Needed: 400 a year of the plain bearing that guides a hydraulic piston rod where it leaves the cylinder.

- Rod: 25.4 mm, hard chromed and polished, sliding at up to 58 mm/s.
- Housing: aluminium, 35 mm H7 bore, 38 mm deep, open at the lower face. The bush must stay in it without other fastening.
- The rod seal lies directly above the bush, which keeps it in place.
- The piston lands on the housing's lower face, so the bush must not stand proud.
- Side load: 600 N at full stroke.
- Surrounded by hydraulic oil at up to 138 bar, from -20 °C.

At 600 N the mean pressure is 600 / (25.4 x 37.3) = 0.6 MPa, low for bronze in oil. The length therefore comes from the housing. A bush of the full 38 mm would be flush with the piston stop only nominally: with the general tolerance of ±0.3 mm on both the bush's length and the housing's depth, it could stand 0.6 mm proud, and the piston would then land on it. The bush is therefore 37.3 mm long, which keeps it 0.1 to 1.3 mm below the face. It must be pressed home to the end of its bore, where it backs the seal, so the punch has to be narrower than 35 mm to follow it in.

Phosphor bronze runs well against hard chrome. A plastic bush would also carry the load, but it holds its bore less closely as temperature changes.

The outside is 35.07 mm, so the bush presses in with 0.07 mm interference. Pressing closes the bore by about 0.03 mm. It is therefore turned to 25.5 mm, to leave about 0.07 mm round the rod. Both diameters are turned in one chucking, because any runout between them would tilt the rod in its seal. Chamfers of 0.5 mm help the bush into the housing and the rod into the bush.

CAD program (OpenSCAD, mm):

```openscad
// Rod bush.

$fn = 96;

INCH = 25.4;
ROD_D = INCH;
BUSH_D = 35;
BUSH_L = 37.3;  // the housing is 38 deep, and the bush must stay below its face
BUSH_OUT = BUSH_D + 0.07;
BUSH_IN = ROD_D + 0.1;
lead = 0.5;  // chamfer on the exposed corners

// Half the section of the bush, turned about its axis.
rotate_extrude()
    polygon([
        [BUSH_IN / 2 + lead, 0],
        [BUSH_OUT / 2 - lead, 0],
        [BUSH_OUT / 2, lead],
        [BUSH_OUT / 2, BUSH_L - lead],
        [BUSH_OUT / 2 - lead, BUSH_L],
        [BUSH_IN / 2 + lead, BUSH_L],
        [BUSH_IN / 2, BUSH_L - lead],
        [BUSH_IN / 2, lead]
    ]);
```
